A signal lead, 6.4 mm over its rubber jacket, leaves the plastic cover of a motor's encoder. We need something on the lead that seals the exit to IP65 and keeps a 30 N tug, a push or a twist away from the thin cores inside.

Set z = 0 at the underside of a steel plate that closes the exit, outward positive, on the lead's axis. The plate is 1 mm thick with an 8.2 mm hole. Below it the cover has a rectangular recess, 12.7 × 10.4 and 1.2 deep, and from there an 8.5 mm round window leads inside. The plate is screwed down last, from outside.

The part arrives already on the lead, so it needn't open. Expect oil mist, and about 80 °C. Quantity: 20,000 a year.

Sealing and anchoring both depend on the joint with the jacket, so the part is NBR vulcanised straight onto the lead. NBR stands oil mist. The bond is 10 mm long: 30 N over π × 6.4 × 10 mm² is 0.15 MPa.

The sleeve is 8.8 mm across in the 8.5 mm window, so its 1.2 mm wall is squeezed by 0.15 all round. It runs to z = -7.8 and tapers at the tip to start easily.

A flange of 12.3 × 10 mm sits in the recess. Being rectangular, it can't turn, which takes the twist. It is 1.4 mm thick in 1.2 mm of depth, so the plate clamps it. A tug shears it round the plate's hole at 30 / (π × 8.2 × 1.4) = 0.8 MPa, which should be tested warm. An 8.2 mm collar fills the plate's hole and stands 1.2 mm out of it, with a rounded edge.

The part in FreeCAD (millimetres):

```python
"""Encoder grommet. Moulded onto the lead's jacket. Its sleeve seals in the cover's window; its rectangular flange, under z = 0, takes pull, push and twist."""

import FreeCAD as App
import Part
from FreeCAD import Vector

WINDOW_D = 8.5
SLEEVE_L, SLEEVE_GRIP, GLAND_D, GLAND_OUT = 7.8, 0.3, 8.2, 2.2
KEEPER = (12.3, 10)
KEEPER_ROOM = 1.2
KEEPER_SQUEEZE = 0.2
LEAD_D = 6.4


def section(points):
    """Half a section through the axis, from (r, z) corners."""
    corners = [Vector(r, 0, z) for r, z in points]
    return Part.Face(Part.makePolygon(corners + corners[:1]))


bore, sleeve = LEAD_D / 2, (WINDOW_D + SLEEVE_GRIP) / 2
grommet = section([(0, GLAND_OUT), (GLAND_D / 2, GLAND_OUT), (GLAND_D / 2, 0), (sleeve, 0), (sleeve, 0.6 - SLEEVE_L), (sleeve - 0.4, -SLEEVE_L), (0, -SLEEVE_L)]
                  ).revolve(Vector(0, 0, 0), Vector(0, 0, 1), 360)
rim = [e for e in grommet.Edges if isinstance(e.Curve, Part.Circle) and abs(e.CenterOfMass.z - GLAND_OUT) < 1e-6]
grommet = grommet.makeFillet(0.4, rim)

thickness = KEEPER_ROOM + KEEPER_SQUEEZE
flange = Part.makeBox(KEEPER[0], KEEPER[1], thickness,
                      Vector(-KEEPER[0] / 2, -KEEPER[1] / 2, KEEPER_SQUEEZE / 2 - thickness))
flange = flange.makeFillet(1, [e for e in flange.Edges if e.BoundBox.ZLength > thickness / 2])

grommet = grommet.fuse(flange)
grommet = grommet.cut(Part.makeCylinder(bore, SLEEVE_L + GLAND_OUT + 2, Vector(0, 0, -SLEEVE_L - 1)))

result = grommet.removeSplitter()
Part.show(result)
```
